Design the part that stops a plastic tube from being pulled or blown out of a push-in port. The tube is 10 ±0.1 mm and pulls with up to 240 N on test. It must push in by hand.

Zero is the outer face of your part; depth runs into the port. The port is 15.8 mm across. Your rim is clamped between a sleeve above, 13.2 mm inside, and a washer below. The washer's bore starts at 14.8 mm and narrows at 28° to the axis, to 10.3 mm at 4.3 mm below your underside.

To free the tube, a stiff round nose, 11 mm outside, moves from 1.05 to 2.05 mm deep. At rest it must not touch the gripping part. Pressed, it must let the largest tube go, and your part must push it back. Allow 50 N for this.

Air, water, oil, -20 to +80 °C. 200,000 a year.

Gripping one way and springing back suggests inward-sloping teeth in stainless spring strip, 301, from a progressive die.

Sixteen teeth slope at 45° to tips 9.6 mm across, inside even the smallest tube. At 1.3 mm each, the tips cover two thirds of the circumference, so each carries 15 N at 240 N. With a tube in, the axial force is about 1.2 times the radial, more than friction gives. The sheared tips must bite, and a pull test has to prove it.

The strip is only 0.12 mm thick, which lets the clamped teeth bend further before they set. Each narrows from 2.4 mm beyond its bend, which spreads the bending. The bend radius is 0.6 mm, five thicknesses.

At rest the nose stands 0.45 mm short of the teeth. After its 1 mm stroke the tips are about 10.4 mm apart, which clears a 10.1 mm tube by about 0.15 mm a side. The release force is still to be tested.

The model, in build123d:

```python
"""Grab ring. z = 0 is the face toward the sleeve. The teeth's sheared tips stand inside the tube's diameter, and bite."""

from math import cos, radians, sin
from build123d import *

CARTRIDGE_D = 15.74  # washer, grab ring and sleeve slip into the port
GRAB_HOLE, GRAB_T, GRAB_BEND_R = 15, 0.12, 0.6
TEETH, TOOTH_ROOT, TOOTH_TIP, TOOTH_ANGLE, TOOTH_W, TIP_W, TOOTH_TAPER = 16, 7.3, 4.8, 45, 2.4, 1.3, 1
DOWN = (Align.CENTER, Align.CENTER, Align.MAX)
SLOPE = radians(TOOTH_ANGLE)
KNEE_R = TOOTH_ROOT - (GRAB_BEND_R + GRAB_T) * sin(SLOPE)
TOOTH_L = (KNEE_R - TOOTH_TIP) / cos(SLOPE)
TOOTH_FLANK = [(0, TOOTH_W / 2), (TOOTH_TAPER, TIP_W / 2), (TOOTH_L, TIP_W / 2)]  # tapered from its knee, so that it bends evenly

with BuildPart() as tooth:
    bend_axis = Axis((TOOTH_ROOT, 0, -GRAB_T - GRAB_BEND_R), (0, -1, 0))
    with Locations((TOOTH_ROOT, 0, 0)):
        Box(GRAB_HOLE / 2 - TOOTH_ROOT + 0.1, TOOTH_W, GRAB_T, align=(Align.MIN, Align.CENTER, Align.MAX))
    revolve(tooth.faces().sort_by(Axis.X)[0], bend_axis, TOOTH_ANGLE)
    with BuildSketch(mode=Mode.PRIVATE) as blade:
        flank = [(TOOTH_ROOT - along, y) for along, y in TOOTH_FLANK]
        Polygon(*flank, *[(x, -y) for x, y in flank[::-1]], align=None)
    extrude(blade.sketch.rotate(bend_axis, TOOTH_ANGLE), -GRAB_T)
with BuildPart() as ring:
    Cylinder(CARTRIDGE_D / 2, GRAB_T, align=DOWN)
    Hole(GRAB_HOLE / 2)
    with PolarLocations(0, TEETH, 180 / TEETH):
        add(tooth.part)

result = ring.part
```
